A vehicle's side and end walls are 12 mm steel bands, 380 mm high, with square-cut ends that stop 100 mm short of the corner on each outer face. We need the piece that closes this corner at 45° and carries an emergency stop and a signal lamp. Measured up from the lower edge on the middle line, the stop is centred at 264 mm. Its mounting plate takes four M5 screws on an 82 mm square, and the switch and its nut, 44 mm across corners, reach through behind. The lamp has an M20 × 1.5 stem and sits at 117 mm. Indoor use, 48 pieces a year.

The outer face must span 100 · √2 = 141.4 mm. The band takes the walls' thickness of 12 mm.

Both long edges are bevelled by 45°, so that they lie flat on the walls' square ends. The inner face is then 117.4 mm wide. The section is the same over the full 380 mm, so the piece is sawn from 150 × 12 flat bar in S355, and milling bevels the long edges and adds the holes. S355 welds readily to the neighbouring bands.

A 62 mm hole at 264 mm passes the switch with its 44 mm nut, with 9 mm to spare all round. The four M5 threads stand at ±41 mm, which leaves about 15 mm of steel to the inner edge. The lamp screws straight into an M20 thread at 117 mm, and 12 mm of thickness gives it eight turns.

CAD program (CadQuery, mm):

```python
"""Corner band. Its edges are bevelled by 45 degrees, to lie on the square ends of the side and end bands.
y runs up from the lower edge, and z out to the outer face. HEIGHT, UNDERSIDE, DOME_Z and LOW_DOME_Z count from the floor."""

from math import sqrt
import cadquery as cq


def grid(a, b, x=0, y=0):
    """The corners of a rectangle a by b about x, y."""
    return [(x + i * a / 2, y + j * b / 2) for i, j in ((-1, -1), (1, -1), (1, 1), (-1, 1))]


HEIGHT = 750
UNDERSIDE = 370
CORNER = 100
BAND_T = 12
BAND_H = HEIGHT - UNDERSIDE
DOME_Z = 634
LOW_DOME_Z = 487
STOP_POCKET = 62
STOP_SCREWS = grid(82, 82)
LAMP_THREAD = 20


def shifted(places, *origins):
    """A hole pattern, repeated about each origin."""
    return [(x + a, y + b) for a, b in origins for x, y in places]


CORNER_THREADS = shifted(STOP_SCREWS, (0, DOME_Z - UNDERSIDE))

half = CORNER / sqrt(2)
band = (
    cq.Workplane("XZ")
    .polyline([(BAND_T - half, 0), (half - BAND_T, 0), (half, BAND_T), (-half, BAND_T)])
    .close()
    .extrude(-BAND_H)
    .copyWorkplane(cq.Workplane("XY", origin=(0, 0, BAND_T)))
    .pushPoints([(0, DOME_Z - UNDERSIDE)])
    .hole(STOP_POCKET)
    .pushPoints([(0, LOW_DOME_Z - UNDERSIDE)])
    .hole(LAMP_THREAD)
    .pushPoints(CORNER_THREADS)
    .hole(5)
)

result = band
```
